- Upper rear outer panel of a rental robot, 300 a year; it gets bumped and must come off by hand.
- Datum, mm: x rearward from mid-length, y from the centreline, z above ground.
- Below it, other panels end at z = 332.5. Their outside there runs from (289, ±200) in a bow to x = 340; the band continues it.
- Side panels, outside at y = ±240, end in an arc: radius 385 about x = -156, z = 202. Leave a groove of 11 mm.
- The robot's top is at z = 382. A cover plate lies there, 11.8 inside the outline.
- Four sonar units, 19 × 19 × 10 with a 23 mm rim, at z = 355, aimed 11 and 16 degrees to either side. They must sit at least 10 mm behind the outside.
- Holding points on the frame behind: y = ±155 and ±213, z = 353.

It is a wide, shallow shell with a soft outline, and 300 a year don't justify an injection mould. I form it from ABS sheet, 3 mm thick after forming, and rout the edges and windows.

The top edge curls in by 11 mm on a 5 mm radius. That stiffens the band and closes the gap to the cover plate down to 0.8 mm. The lower edge stays plain and leaves a 1.5 mm seam.

The sonar units share one recess, 228 mm wide, with its floor on a 324 mm radius about the robot's centre. Each unit can then sit flat and still point outward at its own angle. The floor lies 12 to 18 mm behind the outside, so a wall meets the panel first. The recess's sides have 6 degrees of draft to leave the tool.

The four windows are all routed along x, about 21 mm wide, which lets the slanted bodies through. The inside stays smooth at the four holding points, where steel discs for magnets are bonded.

The part in FreeCAD (millimetres):

```python
"""Rear band."""

import math

import FreeCAD as App
import Part
from FreeCAD import Vector

SKIN, SKIN_FILLET = 3, 2.5  # wall after forming; the radius in the hollow corners of its outside
TOP = 382
LAND_Y = 239.6
LAND = 8
LAND_DRAFT = 2
BAND_LOW = 334
SEAM_R, SEAM_X, SEAM_Z = 385, 229, 202  # the bowed edges of the side skins: radius and waist
GROOVE = 11  # from there to the end skins
EDGE_R = 5
LIP = 11
LIP_DRAFT = 4
REAR = ((48, 338, 290, 201), (200, 346, 296, 205), (382, 334, 283, 196))
REAR_RECESS, RECESS_DRAFT = (114, 342, 368, 12, 324), 6
SONAR_W, SONAR_H, SONAR_R, SONAR_DEPTH = 20, 20, 4, 10
REAR_SONARS = ((61, 90), 355)  # places across, height


def sin(angle):
    return math.sin(math.radians(angle))


def cos(angle):
    return math.cos(math.radians(angle))


def tan(angle):
    return math.tan(math.radians(angle))


def mirror_y(point):
    return Vector(point.x, -point.y, point.z)


def edge_middle(edge):
    return edge.valueAt((edge.FirstParameter + edge.LastParameter) / 2)


def seam_x(z, groove=0):
    """Half the side skin's length at height z, or where an end skin begins."""
    return SEAM_X - SEAM_R + math.sqrt((SEAM_R + groove) ** 2 - (z - SEAM_Z) ** 2)


def plan_points(z, inset):
    """Half the end's plan at height z, inset from the outside: open end, corner, crease and nose."""
    nose, x, y = (sum(r[k] * math.prod((z - o[0]) / (r[0] - o[0]) for o in REAR if o is not r) for r in REAR) for k in (1, 2, 3))
    radius, edge = (y ** 2 + (nose - x) ** 2) / 2 / (nose - x), seam_x(z, GROOVE)
    line = [Vector(edge + s, LAND_Y - s * tan(LAND_DRAFT), z) for s in (-40, LAND)]
    line += [Vector(x, y, z), Vector(x + y, y - (x - nose + radius), z)]
    inward = [Vector(b.y - a.y, a.x - b.x, 0).normalize() for a, b in zip(line, line[1:])]
    points = [p + (m + n) * (inset / (1 + m.dot(n))) for p, m, n in zip(line, [inward[0], *inward], inward)]
    return [*points, Vector(nose - inset, 0, z)]


def plan_wire(z, inset):
    end, corner, crease, nose = plan_points(z, inset)
    back, ahead = (end - corner).normalize(), (crease - corner).normalize()
    radius, half_angle = max(EDGE_R - inset, 2), back.getAngle(ahead) / 2
    reach = radius / math.tan(half_angle)
    first, last = corner + back * reach, corner + ahead * reach
    middle = corner + (back + ahead).normalize() * (radius / math.sin(half_angle) - radius)
    return Part.Wire([
        Part.makeLine(mirror_y(end), end),
        Part.makeLine(end, first),
        Part.Arc(first, middle, last).toShape(),
        Part.makeLine(last, crease),
        Part.Arc(crease, nose, mirror_y(crease)).toShape(),
        Part.makeLine(mirror_y(crease), mirror_y(last)),
        Part.Arc(mirror_y(last), mirror_y(middle), mirror_y(first)).toShape(),
        Part.makeLine(mirror_y(first), mirror_y(end)),
    ])


def plan_loft(sections):
    """A smooth solid through plans, each given by its height and inset."""
    return Part.makeLoft([plan_wire(z, inset) for z, inset in sections], True, False, False, 8)


def lip_opening(z, lip, below, above):
    face = Part.Face(plan_wire(z, lip))
    return face.translated(Vector(0, 0, -below)).extrude(Vector(0, 0, below + above))


def curl_height(lip):
    """How far below its inner edge a lip begins to curl in."""
    return EDGE_R * cos(LIP_DRAFT) + (lip - EDGE_R * (1 - sin(LIP_DRAFT))) * tan(LIP_DRAFT)


def end_body(wall):
    """The end of the robot as a solid, wall inside its outside. The top edge curls in; the low one runs on."""
    radius, turn = EDGE_R - wall, 90 - LIP_DRAFT
    low, high = BAND_LOW - 20, TOP - curl_height(LIP)
    body = plan_loft([(low + (high - low) * k / 6, wall) for k in range(7)])
    steps = [(high + radius * sin(turn * k / 4), EDGE_R - radius * cos(turn * k / 4)) for k in range(5)]
    tip = (steps[-1][0] + LIP * tan(LIP_DRAFT), steps[-1][1] + LIP)
    return body.multiFuse([plan_loft(steps), plan_loft([steps[-1], tip])])


def seam_drum(groove):
    """All that lies on the side skin's side of a seam."""
    return Part.makeCylinder(SEAM_R + groove, 600, Vector(SEAM_X - SEAM_R, -300, SEAM_Z), Vector(0, 1, 0))


def rounded_rectangle(x, y, z, w, h, r):
    """A wire square to the x axis, centred on (x, y, z): w along y, h along z."""
    arcs = []
    for k, (i, j) in enumerate(((1, 1), (-1, 1), (-1, -1), (1, -1))):
        cy, cz = y + i * (w / 2 - r), z + j * (h / 2 - r)
        arcs.append([Vector(x, cy + r * cos(a), cz + r * sin(a)) for a in (90 * k, 90 * k + 45, 90 * k + 90)])
    edges = []
    for arc, following in zip(arcs, arcs[1:] + arcs[:1]):
        edges += [Part.Arc(*arc).toShape(), Part.makeLine(arc[2], following[0])]
    return Part.Wire(edges)


def recess(wall):
    """The room of the sonar recess, grown by wall."""
    half, low, high, corner, floor = REAR_RECESS
    sections = []
    for x in (floor - 35, floor + 25):
        grow = wall + (x - floor + 15) * tan(RECESS_DRAFT)
        sections.append(rounded_rectangle(x, 0, (low + high) / 2, 2 * (half + grow), high - low + 2 * grow, corner + grow))
    # turned to keep the cylinder's seam off the floor
    drum = Part.makeCylinder(floor - wall, 2 * TOP + 40, Vector(0, 0, -TOP - 20)).rotated(Vector(0, 0, 0), Vector(0, 0, 1), 90)
    room = Part.makeLoft(sections, True, True).cut(drum)
    rim = [e for e in room.Edges if abs(math.hypot(edge_middle(e).x, edge_middle(e).y) - floor + wall) < 0.01]
    return room.makeFillet(SKIN_FILLET + wall, rim)


def recessed(body, room, radius):
    """The body less a recess, whose mouth is rounded."""
    part = body.cut(room)
    shells = (body.Shells[0], room.Shells[0])
    mouth = [e for e in part.Edges if all(s.distToShape(Part.Vertex(edge_middle(e)))[0] < 0.01 for s in shells)]
    return part.makeFillet(radius, mouth)


def sonar_window(y, z):
    """A window, routed along x, that lets the slanted unit through."""
    floor = REAR_RECESS[4]
    lean = abs(y) / floor
    w = SONAR_W * math.sqrt(1 - lean ** 2) + SONAR_DEPTH * lean / 2 + 0.6
    wire = rounded_rectangle(0, y * (1 - SKIN / 2 / floor), z, w, SONAR_H + 0.6, SONAR_R)
    return Part.Face(wire).extrude(Vector(400, 0, 0))


def end_solid(wall):
    return recessed(end_body(wall), recess(wall), EDGE_R - wall)


skin = end_solid(0).cut(end_solid(SKIN))
skin = skin.cut(lip_opening(TOP, LIP, 8, 8))
skin = skin.cut(seam_drum(GROOVE))
skin = skin.common(Part.makeBox(800, 600, TOP - BAND_LOW + 1, Vector(-400, -300, BAND_LOW)))

across, height = REAR_SONARS
for side in (-1, 1):
    for y in across:
        skin = skin.cut(sonar_window(side * y, height))

result = skin
Part.show(result)
```
